At the back of a robot mower the painted-look tail panel has an opening that this dark piece fills, flush at the edge and without visible screws. From the ground under the rear axle, the opening's top is 132 mm high and 302 wide, with 30 mm corners; it widens to 350 at the hem, 67 high, where it is open. These are the lines that the piece itself keeps to; the panel is cut 0.3 mm clear of them all round. The tail's face is curved: at the top edge it lies 171 behind the axle in the middle and 157 at the corners, and at the hem 157 in the middle and 143 at the corners. Behind the 3 mm panel, three bosses for 2.9 mm screws face forward, 153 behind the axle, 141 high, at the middle and 110 to each side. The chassis wall stands 142 behind the axle, and 144 above a height of 116. Expect sun, hosing and light knocks in reverse. Yearly need: 30,000.

Sun and knocks call for ASA, and the curved face for a moulding, drawn rearward so that all visible faces come from one half.

The rim follows the tail's face, then slopes 7 mm inward over a 10 mm border. That step stiffens a wide, thin panel, so the field needs only 2.5 mm against 3 mm at the rim. In the field lies a shallow recess, 114 x 37; its inner face stays 4.5 mm clear of the chassis.

The screws must not show. Three arms, 2.8 mm thick, therefore pass forward under the opening's top edge, and an ear rises from each behind the panel. The ears are flat on the bosses at 153 and have 3.3 mm holes, so the screws go in from the front, before the tail is fitted to the mower. The arms' sides lean, so that mould steel can shut off around them. The lower edge of a square rear end would break through the sloping border and show from behind, by 0.6 mm at the middle arm and up to 1.3 mm at the outer two. Each arm's rear end therefore slants with the border and stops inside its wall, 1 to 2.8 mm ahead of the outer face.

The part in build123d (millimetres):

```python
"""Tail insert."""

import math
from collections import namedtuple
from build123d import *

WALL = 3
THIN = 2.5
DRAFT = 1
SHUT_OFF = 3  # the lean of an upright edge along which the mould's halves shut on each other
Screw = namedtuple("Screw", "d pilot clear boss")  # thread-forming screws for plastics, and their holes
SMALL = Screw(2.9, 2.3, 3.3, 6.2)
TAIL_X = -173
HEM_Z = 67
TAIL_SEAM_Z = 174
TAIL_ROWS = [(HEM_Z - 6, -156, (-139, 191), (-117, 207)), (132, -171, (-149, 192), (-121, 209)), (TAIL_SEAM_Z + 6, TAIL_X, (-151, 193), (-122, 210))]
NOTCH_TOP, NOTCH_HALF, NOTCH_FOOT, NOTCH_R = 132, 151, 175, 30
INSERT_BORDER, INSERT_DEPTH = 10, 7
GRIP_W, GRIP_Z0, GRIP_Z1, GRIP_X = 114, 80, 119, -149
INSERT_EARS, INSERT_EAR_X, INSERT_EAR_Z = (-110, 0, 110), -153, 141


def lean(height, draft=DRAFT):
    """How far a drafted wall moves in over that height."""
    return abs(height) * math.tan(math.radians(draft))


def rect(x0, x1, y0, y1, r=0):
    return [(x0, y0, r), (x1, y0, r), (x1, y1, r), (x0, y1, r)]


def centred(length, width, r=0, at=(0, 0)):
    return rect(at[0] - length / 2, at[0] + length / 2, at[1] - width / 2, at[1] + width / 2, r)


def outline(corners, z=0, inset=0):
    """A closed wire through corners (x, y) or (x, y, radius), counter-clockwise, moved in by inset."""
    points, arcs = [Vector(c[0], c[1], z) for c in corners], []
    for k, corner in enumerate(corners):
        come, go = (points[k] - points[k - 1]).normalized(), (points[(k + 1) % len(points)] - points[k]).normalized()
        turn = math.copysign(1, come.cross(go).Z)
        mitre = Vector(0, 0, 1).cross(come + go) / (1 + come.dot(go))
        tip, r = points[k] + mitre * inset, max(corner[2] - turn * inset, 0.3) if corner[2:] and corner[2] else 0
        reach = r * math.tan(math.acos(come.dot(go)) / 2)
        arcs.append((tip - come * reach, tip + (mitre - mitre.normalized()) * (turn * r), tip + go * reach))
    edges = []
    for (start, middle, end), following in zip(arcs, arcs[1:] + arcs[:1]):
        edges += [Edge.make_three_point_arc(start, middle, end)] if start != end else []
        edges.append(Edge.make_line(end, following[0]))
    return Wire(edges)


def prism(corners, z0, z1, draft=DRAFT, inset=0, on=Plane.XY):
    """The outline at z0, narrowing toward z1 by the draft (widening, if that is negative)."""
    return Solid.make_loft([on * outline(corners, z0, inset), on * outline(corners, z1, inset + lean(z1 - z0, draft))], ruled=True)


def pin(d, z0, z1, at=(0, 0), draft=DRAFT, on=Plane.XY):
    """A round boss or hole, d across at z0, narrowing toward z1 by the draft."""
    plane = Plane(on.from_local_coords((*at[:2], z0)), x_dir=on.x_dir, z_dir=on.z_dir * (z1 - z0))
    return Solid.make_cone(d / 2, d / 2 - lean(z1 - z0, draft), abs(z1 - z0), plane) if draft else Solid.make_cylinder(d / 2, abs(z1 - z0), plane)


def bore(d, z0, z1, at=(0, 0), on=Plane.XY):
    return pin(d, z0, z1, at, 0, on)


def across(profile, y0=-300, y1=300, inset=0):
    """A side profile of (x, z) or (x, z, radius) corners, drawn out from y0 to y1."""
    return Solid.extrude(Plane.XZ.offset(-y0) * Face(outline(profile, 0, inset)), (0, y1 - y0, 0))


def cut(*shapes):
    add(list(shapes), mode=Mode.SUBTRACT)


def strips(rings):
    """Faces that run straight from each ring of edges to the next."""
    return [Face.make_surface_from_curves(a, b) for first, second in zip(rings, rings[1:]) for a, b in zip(first, second)]


def sewn(faces):
    return Solid(Shell(faces)).fix()


def tail_x(y, z):
    """Where the tail's outer face lies."""
    low, high = TAIL_ROWS[:2] if z <= TAIL_ROWS[1][0] else TAIL_ROWS[1:]
    a, b = [middle + (corner[0] - middle) * (y / corner[1]) ** 2 for _, middle, corner, _ in (low, high)]
    return a + (b - a) * (z - low[0]) / (high[0] - low[0])


def under_hem():
    return across(rect(-250, 560, 10, HEM_Z))


def notch(foot=HEM_Z - 22):
    """The outline (y, z) of the tail's black insert, carried on below the hem."""
    wide = NOTCH_HALF + (NOTCH_FOOT - NOTCH_HALF) * (NOTCH_TOP - foot) / (NOTCH_TOP - HEM_Z)
    return [(-wide, foot, 16), (wide, foot, 16), (NOTCH_HALF, NOTCH_TOP, NOTCH_R), (-NOTCH_HALF, NOTCH_TOP, NOTCH_R)]


INSERT_SCREWS = [(INSERT_EAR_X, y, INSERT_EAR_Z) for y in INSERT_EARS]


def draped(corners, inset, depth):
    """An outline (y, z) laid on the tail's face, that much deeper."""
    spots = [[edge.position_at(k / 4) for k in range(5)] for edge in outline(corners, 0, inset).edges()]
    return [Edge.make_spline([(tail_x(p.X, p.Y) + depth, p.X, p.Y) for p in row], parameters=[0, 1, 2, 3, 4]) for row in spots]


def flat_at(corners, inset, x):
    return list((Plane.YZ * outline(corners, x, inset)).edges())


def border_x(y, z):
    """Where the outer face of the sloping border lies, under the opening's top edge."""
    return tail_x(y, z) + (NOTCH_TOP - z) * INSERT_DEPTH / INSERT_BORDER


GRIP_PLAN = rect(-GRIP_W / 2, GRIP_W / 2, GRIP_Z0, GRIP_Z1 - 2, 8)

grip, border = GRIP_PLAN, notch()
outside = [flat_at(grip, 5, GRIP_X), draped(grip, 0, INSERT_DEPTH), draped(border, INSERT_BORDER, INSERT_DEPTH), draped(border, 0, 0)]
inside = [draped(border, 0, WALL), draped(border, INSERT_BORDER - 1, INSERT_DEPTH + THIN), draped(grip, -1.5, INSERT_DEPTH + THIN), flat_at(grip, 3.5, GRIP_X + THIN)]
with BuildPart() as piece:
    add(sewn([*strips(outside + inside), Face(Wire(outside[0])), Face(Wire(inside[-1]))]))
    cut(under_hem())
    for x, y, z in INSERT_SCREWS:
        root = tail_x(y, NOTCH_TOP) + 2
        arm = [Plane.YZ * outline(centred(width, 2.8, 0, (y, NOTCH_TOP - 1.4 + lean(end - root, SHUT_OFF + 1))), end) for width, end in ((12, root), (11.6, x + THIN))]
        # the arm's rear end slants with the border, and stops inside its wall
        top, side, low = [Vector(border_x(*at) + 1, *at) for at in ((y, NOTCH_TOP), (y + 6, NOTCH_TOP), (y, NOTCH_TOP - 2.8))]
        add(Solid.make_loft(arm, ruled=True).split(Plane(top, z_dir=(side - top).cross(low - top)), Keep.BOTTOM))
        add(prism(rect(y - 5, y + 5, NOTCH_TOP, z + 5, 0), x, x + THIN, on=Plane.YZ))
        cut(bore(SMALL.clear, x, x + THIN, (y, z), Plane.YZ))

result = piece.part
```
